- Holds the pressure switch that allows a process vessel's locks to open only at room pressure.
- It sits, gas-tight and for good, in the side of a level pipe, 76.1 mm outside with 7 of wall, at right angles to the pipe's axis.
- The switch has a G1/4 male thread, 12 long, a hexagon 22 across flats and a soft seal under its shoulder. The shoulder lies 50 from the pipe's axis.
- The switch must feel the pipe's pressure without delay.
- The joint must be tight from 0.05 mbar to 1.47 bar gauge, in hydrogen, chlorosilane and HCl.
- 6 a year.

The pipe's wall is curved and only 7 thick, so it gives the switch neither a flat sealing face nor enough thread. The boss adds both. It is turned from 316L bar, like for like with what the gas and the weld call for.

It is 25 across, which leaves a flat ring almost 6 wide round the G1/4 thread for the seal. Face and thread are cut in one chucking; if they were out of square, the soft seal would be pressed on one side only.

The boss is 22 long, from 28 to 50 from the pipe's axis. At the edge of a 25 mm hole the pipe's curved bore lies 28.4 from the axis, so the inner end just passes it all round, and the full wall is there to weld to.

The thread runs right through. The switch fills 12 of it, and the rest is an open way to the gas, 10 long.

The part in CadQuery (millimetres):

```python
"""Switch boss. Its flat face takes the seal of the pressure switch."""

import cadquery as cq

G14 = 13.16
SWITCH_BOSS_D, SWITCH_BOSS_R = 25, (28, 50)

result = (
    cq.Workplane("XY", origin=(0, 0, SWITCH_BOSS_R[0]))
    .circle(SWITCH_BOSS_D / 2)
    .circle(G14 / 2)
    .extrude(SWITCH_BOSS_R[1] - SWITCH_BOSS_R[0])
)
```
